At the lowest point of a sludge bowl, a flat cover closes a drain neck. The joint between them needs a seal that survives water, grit and traces of oil, and that a fitter can change lying under the machine. From the neck's axis, the bore is 100 mm and both faces are 175 mm across. Four M12 bolts pass through on a 146 mm circle, 90° apart. The bowl is open at the top, so the joint holds back only about 1.3 m of sludge, some 17 kPa. The machine has one drain, and 40 are built a year.

With 17 kPa to hold, a flat sheet gasket is enough, and the faces need no groove. I choose NBR because leaking hydraulic oil can end up in the sludge.

The gasket covers the whole face, 175 mm outside and 100 mm inside. A narrow ring inside the bolts would seal too, but it would have to be held in place overhead. This one hangs on its bolts. It also keeps the cover from tilting as they are tightened.

The sheet is 2 mm thick and closes to about 1.7 mm, which takes up small waves in the cut plate. The four holes are 13.5 mm, and 16 mm of rubber remains between them and the bore. It is cut flat from sheet in one step.

The part in build123d (millimetres):

```python
"""Drain gasket."""

from math import cos, radians, sin
from build123d import *

GASKET_T = 2
CLEAR = {3: 3.4, 6: 6.6, 8: 9, 10: 11, 12: 13.5, 16: 17.5, 20: 22, 24: 25}  # ISO 273


def polar(radius, angle, centre=(0, 0)):
    return centre[0] + radius * cos(radians(angle)), centre[1] + radius * sin(radians(angle))


def circle_of(count, diameter, start=0, centre=(0, 0)):
    return [polar(diameter / 2, start + 360 * i / count, centre) for i in range(count)]


DRAIN_D = 100
DRAIN_COVER_D = 175
DRAIN_BOLTS = circle_of(4, 146, 45)


def holes(diameter, points=((0, 0),), origin=(0, 0)):
    """Round holes in the open sketch."""
    with Locations(*((x + origin[0], y + origin[1]) for x, y in points)):
        Circle(diameter / 2, mode=Mode.SUBTRACT)


diameter = DRAIN_COVER_D
thickness = GASKET_T
centre = DRAIN_D
hole = CLEAR[12]
points = DRAIN_BOLTS

with BuildPart() as part:
    with BuildSketch():
        Circle(diameter / 2)
        if centre:
            holes(centre)
        if points:
            holes(hole, points)
    extrude(amount=thickness)

result = part.part
```
